Design the frame that spans a hand book press. Datum: the screw's axis, level with the bed.

- Seats: flat rings at x = ±171 mm, 28 mm inside, 59 mm outside. M16 bolts rise 26 mm through them.
- Screw: 24 mm, pushing up with 17 kN at worst through a bush. The bush has a 47 mm collar, M36 × 2 thread to 30 mm below it, then a plain 33.4 mm end to 45 mm. An M8 × 16 set screw must bite the plain end.
- Handle: its hub comes down to 193 mm; the bush's collar is 6 mm high.
- Pressing plate: rises 67 mm. Its end tongues, 11.3 mm wide and 18 mm tall, reach x = ±156.6 mm. A 43 mm collar, 37 mm above its face, must then stop against the frame.
- A4 sheets, 297 mm across, pass between the legs.
- Nameplate: 41 × 25 mm, curved to 60 mm radius, on the front; M2.5 × 6 screws 15.5° either side.

Indoors, on show; 1,000 yearly.

An arch with rounded sections draws from sand both ways when parted along its middle, and it looks right on show. I cast it in grey iron and paint it. The crown is 75 mm deep and 66 mm thick. Bored for the bush it keeps about 24 cm³, so 17 kN × 342 mm / 4 gives about 61 MPa.

The crown's top is at 179.5 mm, which leaves 7.5 mm between the bush's collar and the hub. The M36 thread is 36 mm deep, and the set screw enters from the back 41 mm down, level with the plain end. The underside is milled flat at 104 mm, where the plate's collar meets it after 67 mm.

Inside each leg a strip is milled to x = ±150 mm, which leaves A4 1.5 mm at each end. Its groove is 12 mm wide, 0.7 mm more than the tongue, and runs straight to 88 mm; the tongue's top reaches 85. The feet are tapped 32 mm deep. A raised oval seat takes the nameplate. Its middle is at y = -34.5 mm, which keeps the plate's ends about 0.6 mm clear of the arch's side. With the seat 1 mm further back, the arch would stand up to 0.4 mm proud under those ends, and the plate would not lie down.

CAD program (CadQuery, mm):

```python
"""Yoke."""

import math
import cadquery as cq

LEG_X = 171
EAR_R = 29.5
BOLT_D = 16
BOLT_PITCH = 2
ARCH = [  # crown to leg: inner x, z; outer x, z; half thickness; fullness (2 is an ellipse)
    (0, 101, 0, 176, 33, 3.6),
    (17, 104, 17, 176, 31, 3.4),
    (34, 113, 34, 175.5, 27, 3),
    (52, 116, 53, 174.5, 24.5, 2.7),
    (73, 115.5, 76, 173, 23.5, 2.6),
    (96, 114.5, 103, 169.5, 23, 2.5),
    (119, 112, 131, 163, 22.5, 2.5),
    (137, 108, 157, 151, 22.5, 2.4),
    (148.5, 102.5, 178, 133, 22, 2.3),
    (152, 93, 189.5, 108, 22, 2.2),
    (152, 78, 192, 83, 22, 2.2),
    (152, 60, 192, 60, 22, 2.2),
    (152, 40, 192, 40, 22, 2.2),
]
LEG_H = 64  # the legs are straight below this
CROWN_TOP, CROWN_BOTTOM = 179.5, 104
CROWN_D, CROWN_WIDE, CROWN_H, CROWN_BLEND = 53, 59, 24, 5
BEAD_R, BEAD_H, BEAD_ROUND, PLINTH_H, COVE_H = 28.5, 12, 4, 3, 6
GUIDE_X, GUIDE_W, GUIDE_H = 150, 24, 96
GROOVE_X, GROOVE_W, GROOVE_END, GROOVE_RUNOUT = 157, 12, 88, 16  # x of the floor, width, top of the straight, run-out radius
BOLT_TAP, BOLT_DRILL = 32, 37  # depths
CROWN_BORE, BUSH_TAP, BUSH_DRILL = 25, 36, 48
BUSH_D = 36
BUSH_PITCH = 2
LOCK_D = 8
LOCK_DROP = 41
NAME_L, NAME_W, NAME_T, NAME_R = 41, 25, 1, 60
NAME_Y = -34.5  # front of the seat: the plate's ends clear the arch's side
NAME_Z = 142
NAME_ANGLE = 15.5
PIN_D = 2.5
PIN_PITCH = 0.45
PIN_TAP, PIN_DRILL = 6, 7.5  # depths
LEGS = [(-LEG_X, 0), (LEG_X, 0)]
NAME_AXIS = (0, NAME_Y + NAME_R, NAME_Z)


def arch_section(x0, z0, x1, z1, half, fullness):
    """A full oval from a point inside the arch to one outside it."""
    middle = cq.Vector((x0 + x1) / 2, 0, (z0 + z1) / 2)
    inward = cq.Vector((x0 - x1) / 2, 0, (z0 - z1) / 2)
    points = []
    for a in range(0, 360, 18):
        c, s = math.cos(math.radians(a)), math.sin(math.radians(a))
        size = (abs(c) ** fullness + abs(s) ** fullness) ** (-1 / fullness)
        points.append(middle + (inward * c + cq.Vector(0, half * s, 0)) * size)
    edge = cq.Edge.makeSpline(points, periodic=True, parameters=list(range(len(points) + 1)))
    return cq.Wire.assembleEdges([edge])


def arch_rows():
    """The rows from just beyond the crown to one leg, with a fair row between each two."""
    beyond = [(-x0, z0, -x1, z1, *rest) for x0, z0, x1, z1, *rest in ARCH[4:0:-1]]
    rows = [*beyond, *ARCH, [2 * p - q for p, q in zip(ARCH[-1], ARCH[-2])]]
    fair = []
    for four in zip(rows, rows[1:], rows[2:], rows[3:]):
        fair += [[(9 * (b + c) - a - d) / 16 for a, b, c, d in zip(*four)], four[2]]
    return fair


def yoke_casting():
    """The yoke before machining, with the beads whole and the guide strips plain.

    Feet, guide strips and crown top are at finished size: the pattern must add their stock.
    """
    foot = (
        cq.Workplane("YZ")
        .moveTo(0, BEAD_H + COVE_H)
        .lineTo(0, 0)
        .lineTo(BEAD_R, 0)
        .lineTo(BEAD_R, PLINTH_H - 1)
        .lineTo(BEAD_R - 1, PLINTH_H)
        .threePointArc((BEAD_R, (PLINTH_H + BEAD_H) / 2), (BEAD_R - BEAD_ROUND, BEAD_H))
        .radiusArc((BEAD_R - 10, BEAD_H + COVE_H), 3 * COVE_H)
        .close()
        .revolve()
        .union(
            cq.Workplane("XY", origin=(GUIDE_X - LEG_X, 0, 0))
            .box(BEAD_R, GUIDE_W, GUIDE_H, centered=(False, True, False))
        )
    )
    arch = cq.Workplane(obj=cq.Solid.makeLoft([arch_section(*row) for row in arch_rows()]))
    arch = arch.intersect(
        cq.Workplane("XY", origin=(0, 0, LEG_H)).box(600, 200, 200, centered=(True, True, False))
    )
    leg = cq.Solid.extrudeLinear(arch.faces("<Z").val(), cq.Vector(0, 0, BEAD_H / 2 - LEG_H))
    yoke = arch.union(cq.Workplane(obj=leg))
    # Crown boss, blended into the arch
    boss = (
        cq.Workplane("XZ", origin=(0, 0, CROWN_TOP))
        .moveTo(CROWN_D / 2, 0)
        .threePointArc((CROWN_WIDE / 2, -CROWN_H / 2), (CROWN_D / 2, -CROWN_H))
        .lineTo(0, -CROWN_H)
        .lineTo(0, 0)
        .close()
        .revolve()
    )
    around_boss = cq.selectors.BoxSelector(
        (-CROWN_WIDE, -CROWN_WIDE, CROWN_TOP - CROWN_H),
        (CROWN_WIDE, CROWN_WIDE, CROWN_TOP - 1),
        boundingbox=True,
    )
    yoke = yoke.union(boss).edges(around_boss).fillet(CROWN_BLEND)
    # Beaded foot with its guide strip, and the other half
    yoke = (
        yoke.union(foot.translate((LEG_X, 0, 0)))
        .intersect(cq.Workplane("XY").box(300, 200, 400, centered=(False, True, True)))
        .mirror("YZ", union=True)
    )
    # Seat of the nameplate
    seat = (
        cq.Workplane("XZ", origin=(0, 0, NAME_Z))
        .ellipse((NAME_L - NAME_T) / 2, (NAME_W - NAME_T) / 2)
        .extrude(NAME_R)
        .intersect(cq.Workplane("XY", origin=NAME_AXIS).cylinder(2 * NAME_W, NAME_R))
    )
    return yoke.union(seat)


def tapped_hole(plane, origin, diameter, pitch, tap, drill):
    """The thread and its deeper tapping drill, along the normal of the plane."""
    thread = cq.Workplane(plane, origin=origin).circle(diameter / 2).extrude(tap)
    core = cq.Workplane(plane, origin=origin).circle((diameter - pitch) / 2).extrude(drill)
    return thread.union(core)


# Upper stop, guide faces and grooves
yoke = (
    yoke_casting()
    .cut(cq.Workplane("XY").circle(CROWN_D / 2).extrude(CROWN_BOTTOM))
    .cut(cq.Workplane("XY").box(2 * GUIDE_X, 2 * EAR_R, GUIDE_H, centered=(True, True, False)))
    .cut(
        cq.Workplane("XZ")
        .pushPoints([(GROOVE_RUNOUT - GROOVE_X, 0), (GROOVE_X - GROOVE_RUNOUT, 0)])
        .slot2D(2 * GROOVE_END + 2 * GROOVE_RUNOUT, 2 * GROOVE_RUNOUT, 90)
        .extrude(GROOVE_W / 2, both=True)
    )
)

# Threads for the bolts, the screw nut, its lock screw and the nameplate
for x, y in LEGS:
    yoke = yoke.cut(tapped_hole("XY", (x, y, 0), BOLT_D, BOLT_PITCH, BOLT_TAP, BOLT_DRILL))
yoke = (
    yoke.cut(tapped_hole("YX", (0, 0, CROWN_TOP), BUSH_D, BUSH_PITCH, BUSH_TAP, BUSH_DRILL))
    .cut(cq.Workplane("XY").circle(CROWN_BORE / 2).extrude(CROWN_TOP))
    .cut(
        cq.Workplane("ZX", origin=(0, 0, CROWN_TOP - LOCK_DROP))  # pointing out at the back
        .circle(LOCK_D / 2)
        .extrude(CROWN_D)
    )
)
pin = tapped_hole("ZX", (0, NAME_Y, NAME_Z), PIN_D, PIN_PITCH, PIN_TAP, PIN_DRILL)
for angle in (-NAME_ANGLE, NAME_ANGLE):
    yoke = yoke.cut(pin.rotate(NAME_AXIS, (0, NAME_Y + NAME_R, NAME_Z + 1), angle))

result = yoke
```
